The air preparation of a clean-room machine sits in a hollow post, and fitters reach it through an opening in the post's rear wall. This opening, 210 mm wide and 250 mm high with 20 mm corner radii, needs a removable closure. The wall is 310 mm wide and 361 mm high, and the opening's centre lies 180 mm above its lower edge. Four M4 threads surround the opening, 230 mm apart across and 270 mm apart in height. The machine's air supply enters here through a bulkhead union with an M12 thread, 14 mm long, and a 6 mm nut. Its axis is 70 mm to the left as seen from the machine's front, and 40 mm below the opening's centre. The only load is a hand pushing in a tube. Ten machines are built each year.

A flat plate is enough, since it only covers the opening and holds one union. I cut it by laser from 3 mm sheet and anodise it to match the frame; no bend or hinge is needed for a door that is opened only for service.

At 250 x 290 mm it laps the wall by 20 mm all round, and the four 4.5 mm screw holes stand 10 mm from its edges. The corners are rounded to 4 mm for the hands. The union's hole is 12.5 mm. Of its 14 mm thread, 3 mm lies in the plate and 6 mm in the nut, so 5 mm is left over.

CAD program (CadQuery, mm):

```python
"""Post door. The origin is the opening's centre, on the wall's outer face: x to the right as seen from the machine's front, y down, z out of the wall."""

import cadquery as cq

CLEARANCE = {3: 3.4, 4: 4.5, 5: 5.5, 6: 6.6, 8: 9}
DOOR_W = 250
DOOR_H = 290
PLATE = 3
BULKHEAD_D = 12
INLET_AT = (-70, 40)

door = (
    cq.Workplane("XY")
    .box(DOOR_W, DOOR_H, PLATE, centered=(True, True, False))
    .edges("|Z")
    .fillet(4)
)
door = door.cut(
    cq.Workplane("XY")
    .rarray(230, 270, 2, 2)
    .circle(CLEARANCE[4] / 2)
    .extrude(PLATE)
)
door = door.cut(
    cq.Workplane("XY")
    .pushPoints([INLET_AT])
    .circle((BULKHEAD_D + 0.5) / 2)
    .extrude(PLATE)
)

result = door
```
